Wanted, 300 a year: the pinion on a small servo motor that rolls a robot's wrist.

Measured from the motor's flange face along the shaft:
- Shaft 19 mm in diameter, ending at 35 mm, with a 6 × 6 key 22 mm long centred at 21 mm, a shoulder at 4 mm and an M6 thread in its end.
- Mating gear: 105 teeth, module 1.25, 20°, face from 23 to 36 mm, centre distance 83.75 mm.
- Housing: a 62 mm bore round the shaft.

Torque is 4 N m lasting and 12 N m peak, in both directions, at up to 4,200 rpm in grease. The pinion must not creep along the shaft, and must come off for service.

With 83.75 mm between centres and module 1.25, the pinion has 134 − 105 = 29 teeth. Peak tooth force is 12 / 0.0181 = 660 N, modest for hardened 16MnCr5. Hardening is there for wear at 4,200 rpm.

The teeth run from 22 to 36 mm, so they cover the gear's whole face. A plain 32 mm boss reaches back from them to the shaft's shoulder at 4 mm.

The pinion ends 1 mm beyond the shaft. A washer and screw in the shaft's end therefore press on the pinion and clamp it against the shoulder. If it ended flush or short, the washer would meet the shaft first.

The keyway is broached right through. At its corners it leaves about 3.3 mm of metal in the boss. The piece is turned, broached, hobbed and hardened, and the bore is ground last to fit the shaft.

The part in CadQuery (millimetres):

```python
"""J4 pinion."""

from math import acos, cos, degrees, pi, radians, tan
import cadquery as cq

BACKLASH = 0.05  # in modules, off each wheel's teeth, which are hardened after hobbing


def polar(r, angle):
    return r * cos(radians(angle)), r * sin(radians(angle))


def sin(angle):
    return cos(pi / 2 - angle)


MOTOR_80 = dict(frame=80, cap=76, length=210, flange=8, pilot=70, circle=90, screw=5, shaft=19, reach=35, key=(6, 6, 22), key_at=21)
SHOULDER_H = 4
TUBE_END = 895
J4_MODULE = 1.25
J4_PINION_Z = 29
J4_GEAR_X = 918


def involute_gear(at, module, teeth):
    """Spur teeth of 20 degrees, with a tooth on the x axis."""
    pitch = module * teeth / 2
    base, tip, root = pitch * cos(radians(20)), pitch + module, pitch - 1.25 * module
    unwound = lambda r: tan(acos(base / r)) - acos(base / r)
    half = lambda r: degrees((pi / 2 - BACKLASH) * module / (2 * pitch) + unwound(pitch) - unwound(r))
    low = max(base + 0.05 * module, root + 0.3 * module)
    flank, step = (low, (low + tip) / 2, tip), 360 / teeth
    gear = at.moveTo(*polar(low, -half(low)))
    for k in range(teeth):
        rise, fall = ([polar(r, k * step + s * half(r)) for r in flank] for s in (-1, 1))
        gear = (
            gear.threePointArc(rise[1], rise[2])
            .lineTo(*fall[2])
            .threePointArc(fall[1], fall[0])
            .threePointArc(polar(root, (k + 0.5) * step), polar(low, (k + 1) * step - half(low)))
        )
    return gear.close()


def key_top(shaft, key):
    return shaft / 2 + {5: 2, 6: 2.5, 10: 3}[key[0]]


def keyway(shaft, key, low, high):
    """The hub's keyway to DIN 6885, on the x side."""
    top = key_top(shaft, key) + 0.3
    return cq.Workplane("XY", origin=(0, 0, low)).box(top, key[0], high - low, centered=(False, True, False))


J4_TEETH_AT, J4_PINION_END = J4_GEAR_X - TUBE_END - 1, MOTOR_80["reach"] + 1
BORE_R = MOTOR_80["shaft"] / 2

hub = (
    cq.Workplane("XY", origin=(0, 0, SHOULDER_H))
    .circle(32 / 2)
    .extrude(J4_TEETH_AT - SHOULDER_H)
    .faces("<Z")
    .edges()
    .chamfer(0.5)
)
gear = involute_gear(cq.Workplane("XY", origin=(0, 0, J4_TEETH_AT)), J4_MODULE, J4_PINION_Z).extrude(J4_PINION_END - J4_TEETH_AT)
bore = (
    cq.Workplane("XZ")
    .polyline([
        (0, SHOULDER_H),
        (BORE_R + 0.5, SHOULDER_H),
        (BORE_R, SHOULDER_H + 0.5),
        (BORE_R, J4_PINION_END - 0.5),
        (BORE_R + 0.5, J4_PINION_END),
        (0, J4_PINION_END),
    ])
    .close()
    .revolve(360, (0, 0), (0, 1))
)

result = (
    hub.union(gear)
    .cut(bore)
    .cut(keyway(MOTOR_80["shaft"], MOTOR_80["key"], SHOULDER_H, J4_PINION_END))
)
```
